This panel is the backbone of a wall-hung steam humidifier. Everything else hangs on it. Heights are from the cabinet's bottom edge, depths from the wall, sides from the centre line.

- Hangs from a wall bracket by two M4 screws, 81 mm each side, 10 mm deep, entering its top at height 497. Together they carry 200 N.
- Carries a base pan at height 22, a partition and a control tray on its front face.
- Holds the fan housing, 258.6 mm wide, by M4 fixings on the back at 112 mm each side, height 478, and through the sides at height 404, 11 mm deep.
- Guides and carries two 5 mm pins on the removable cover, which arrives from the front. Shut, they sit at height 382, 25 mm deep, and reach from 132 to 126 mm each side. Each bears up to 10 N.
- Must fit between cover walls 264.6 mm apart.
- Lets air through its left side, at heights 48 to 216, into the wiring space beside the partition.
- Indoor, damp air. 1,500 a year.

I fold a shallow tray from 1.21 mm steel, 261.6 mm wide, with 36 mm flanges at the sides and top. That leaves 1.5 mm to the cover on each side.

The hanging load bends the top flange. Each screw takes 100 N about 9.4 mm from the back's mid-plane. If 40 mm of width works, the stress is 940 / 9.8 = 96 MPa, under the 140 MPa at which plain steel may yield. The screw holes are 5.4 mm, for self-clinching nuts, because the sheet is too thin to tap.

The pins run into 5.5 mm slots in the side flanges. Each slot's lower edge is exactly at the pin's underside, so it carries the cover. The mouth opens to 9.9 mm at the flange's edge, so the fitter needn't aim closely.

The left flange also has a column of 31 slots, 18 × 2.5 mm. Repeated holes suit a turret punch. Powder coat follows welding.

CAD program (FreeCAD, mm):

```python
"""Back panel."""

import FreeCAD as App
import Part
from FreeCAD import Vector

SIDES = (-1, 1)

T, R = 1.21, 1.6
BEND = R + T
SEAM = 0.2
CLEAR = {3: 3.4, 4: 4.5}
CLINCH = {3: (4.2, 6.3, 1.5), 4: (5.4, 7.9, 2)}  # shank, body, height
WIDTH = 267
COVER_X = WIDTH / 2
PIN_D, PIN_Y, PIN_Z, PIN_PLAY, LEAD_IN = 5, -25, 382, 0.5, 7  # the cover's pins run in under the fan shells, then carry its rear
BACK_X, BACK_DEPTH, BOTTOM, TOP = COVER_X - T - 1.5, 36, 22, 497
INNER_X = BACK_X - T
SLOT, SLOT_Y, SLOT_Z, SLOT_PITCH, SLOTS = (18, 2.5), -15.5, 132, 5.5, 31
KEYHOLE_PITCH = 162
BRACKET_SCREWS = [(s * KEYHOLE_PITCH / 2, -10) for s in SIDES]  # (x, y)
SIDE_SCREW = (-11, 404)  # (y, z), on both sides
SHELL_STUDS = [(s * 112, 478) for s in SIDES]  # (x, z)


def block(x, y, z):
    """A box between two values on each axis."""
    size = [abs(b - a) for a, b in (x, y, z)]
    return Part.makeBox(*size, Vector(min(x), min(y), min(z)))


def fillet_at(shape, radius, midpoints):
    """Fillet the edges that have these midpoints."""
    edges = [
        e for e in shape.Edges
        if any(e.CenterOfMass.distanceToPoint(p) < 1e-4 for p in midpoints)
    ]
    return shape.makeFillet(radius, edges)


def slot(centre, length, d, depth):
    """A round-ended slot along Y, extruded along +X."""
    r = d / 2
    a = length / 2 - r
    p1, p2 = centre + Vector(0, -a, -r), centre + Vector(0, a, -r)
    p3, p4 = centre + Vector(0, a, r), centre + Vector(0, -a, r)
    outline = [
        Part.LineSegment(p1, p2),
        Part.Arc(p2, centre + Vector(0, a + r, 0), p3),
        Part.LineSegment(p3, p4),
        Part.Arc(p4, centre + Vector(0, -a - r, 0), p1),
    ]
    wire = Part.Wire([g.toShape() for g in outline])
    return Part.Face(wire).extrude(Vector(depth, 0, 0))


x = BACK_X

# back and sides, folded from one sheet
height = (BOTTOM, TOP - BEND)
mid_z = sum(height) / 2
outer = fillet_at(
    block((-x, x), (-BACK_DEPTH, 0), height),
    BEND,
    [Vector(s * x, 0, mid_z) for s in SIDES],
)
inner = fillet_at(
    block((-INNER_X, INNER_X), (-BACK_DEPTH, -T), height),
    R,
    [Vector(s * INNER_X, -T, mid_z) for s in SIDES],
)
back = outer.cut(inner)

# top, folded forward from the back
width = (BEND - x, x - BEND)
outer = fillet_at(block(width, (-BACK_DEPTH, 0), (TOP - 10, TOP)), BEND, [Vector(0, 0, TOP)])
inner = fillet_at(block(width, (-BACK_DEPTH, -T), (TOP - 10, TOP - T)), R, [Vector(0, -T, TOP - T)])
top = outer.cut(inner)
back = back.fuse(top).fuse(block((-x, x), (-BACK_DEPTH, -BEND), (TOP - T, TOP)))
for s in SIDES:
    back = back.fuse(block((s * x, s * INNER_X), (-BACK_DEPTH, -BEND), (TOP - BEND, TOP - T - SEAM)))
back = back.removeSplitter()

# guides for the cover's pins
guide_origin = Vector(-x, -BACK_DEPTH, PIN_Z + PIN_PLAY / 2)
guide_d = PIN_D + PIN_PLAY
guides = slot(guide_origin, 2 * (BACK_DEPTH + PIN_Y) + guide_d, guide_d, 2 * x)
corner = LEAD_IN / 2**0.5
lead_in_outline = Part.makePolygon([
    guide_origin + Vector(0, dy, dz)
    for dy, dz in ((corner, 0), (0, corner), (-corner, 0), (0, -corner), (corner, 0))
])
lead_ins = Part.Face(lead_in_outline).extrude(Vector(2 * x, 0, 0))
back = back.cut(guides).cut(lead_ins)

slots = [
    slot(Vector(-x, SLOT_Y, SLOT_Z + (i - (SLOTS - 1) / 2) * SLOT_PITCH), *SLOT, T)
    for i in range(SLOTS)
]
bracket_holes = [
    Part.makeCylinder(CLINCH[4][0] / 2, T, Vector(px, py, TOP - T))
    for px, py in BRACKET_SCREWS
]
side_holes = Part.makeCylinder(CLEAR[4] / 2, 2 * x, Vector(-x, *SIDE_SCREW), Vector(1, 0, 0))
stud_holes = [
    Part.makeCylinder(4 / 2, T, Vector(px, 0, pz), Vector(0, -1, 0))
    for px, pz in SHELL_STUDS
]

result = back.cut(slots + bracket_holes + [side_holes] + stud_holes)
Part.show(result)
```
